A motor controller rides on top of each arm of a spraying drone. This piece keeps it down on the arm.

Datum: the arm's axis, x along it from the controller's middle, z up.

- Arm: carbon tube, 50 mm outside, not to be drilled for this.
- Controller: 114 long, 50 wide, resting on the tube at z 25. A spigot already stops it from sliding along the arm and turning round it.
- M3 threads in both its sides at x ±28, z 35.
- Controller mass about 0.4 kg; 8 N in a hard landing, with steady rotor vibration at 43 to 58 Hz.
- Removable with one key, in spray mist.
- 1,600 a year.

Tube and controller are both 50 mm wide. A U-shaped strap can therefore run round the underside of the tube and straight up both flanks, with no joggle.

The load is only 8 N, so the strap is sized for handling and a close fit: 1.5 mm 5052-H32 sheet, which rolls to a 25 mm radius without cracking. It is laser cut flat, holes included, and then rolled.

Two bands, each 16 mm wide, pass under the tube, centred on the screws at x ±28. An arched web joins them on each flank, so the strap is one piece, 72 mm long, and its four holes keep their spacing. Between the bands the underside is open, and a notch above each web takes out more metal.

The tabs have 6 mm corner radii and 3.4 mm holes. Four M3 screws go in from the sides, where a key has room.

The part in CadQuery (millimetres):

```python
"""Controller strap."""

import math
import cadquery as cq

ARM_D = 50
CLEAR = {2.5: 2.9, 3: 3.4, 4: 4.5, 5: 5.5, 6: 6.6, 8: 8.4}  # clearance holes
ESC_SIDE_BOLT = 28
ESC_SIDE_Z = 35
STRAP_T, STRAP_L, STRAP_BAND, STRAP_TOP = 1.5, 72, 16, 41

STRAP_OPEN = STRAP_L / 2 - STRAP_BAND  # half the gap between its two bands
STRAP_ARCH, STRAP_WEB = (-3, 9), (10, 17, 29)  # feet and crown of the arch; half width, floor and shoulder of the notch over it


def strap_side(low):
    """One side of the strap (x, z), from the height low: two bands with round tabs, and the arched web between them."""
    (foot, crown), (half, floor, shoulder), r = STRAP_ARCH, STRAP_WEB, STRAP_TOP - ESC_SIDE_Z
    arch_r, notch_r = crown - foot, 3
    slope = math.atan2(shoulder - floor - notch_r, STRAP_OPEN - half)
    dx, dz = notch_r * math.sin(slope), notch_r * math.cos(slope)
    lean = math.acos(arch_r / STRAP_OPEN)  # where the arch meets its straight legs
    return (
        cq.Workplane("XZ")
        .moveTo(0, floor)
        .lineTo(half - notch_r, floor)
        .tangentArcPoint((half - notch_r + dx, floor + notch_r - dz), relative=False)
        .lineTo(STRAP_OPEN - notch_r + dx, shoulder - dz)
        .tangentArcPoint((STRAP_OPEN, shoulder), relative=False)
        .lineTo(STRAP_OPEN, ESC_SIDE_Z)
        .tangentArcPoint((STRAP_OPEN + r, STRAP_TOP), relative=False)
        .lineTo(STRAP_L / 2 - r, STRAP_TOP)
        .tangentArcPoint((STRAP_L / 2, ESC_SIDE_Z), relative=False)
        .lineTo(STRAP_L / 2, low)
        .lineTo(STRAP_OPEN, low)
        .lineTo(STRAP_OPEN, foot)
        .lineTo(arch_r * math.cos(lean), foot + arch_r * math.sin(lean))
        .tangentArcPoint((0, crown), relative=False)
        .close()
        .extrude(ARM_D, both=True)
        .mirror("YZ", union=True)
    )


r = ARM_D / 2
outer = r + STRAP_T
strap = (
    cq.Workplane("YZ")
    .moveTo(outer, STRAP_TOP)
    .lineTo(outer, 0)
    .threePointArc((0, -outer), (-outer, 0))
    .lineTo(-outer, STRAP_TOP)
    .lineTo(-r, STRAP_TOP)
    .lineTo(-r, 0)
    .threePointArc((0, -r), (r, 0))
    .lineTo(r, STRAP_TOP)
    .close()
    .extrude(STRAP_L / 2, both=True)
    .intersect(strap_side(-ARM_D))
)
bolts = (
    cq.Workplane("XZ")
    .pushPoints([(x, ESC_SIDE_Z) for x in (ESC_SIDE_BOLT, -ESC_SIDE_BOLT)])
    .circle(CLEAR[3] / 2)
    .extrude(ARM_D, both=True)
)

result = strap.cut(bolts)
```
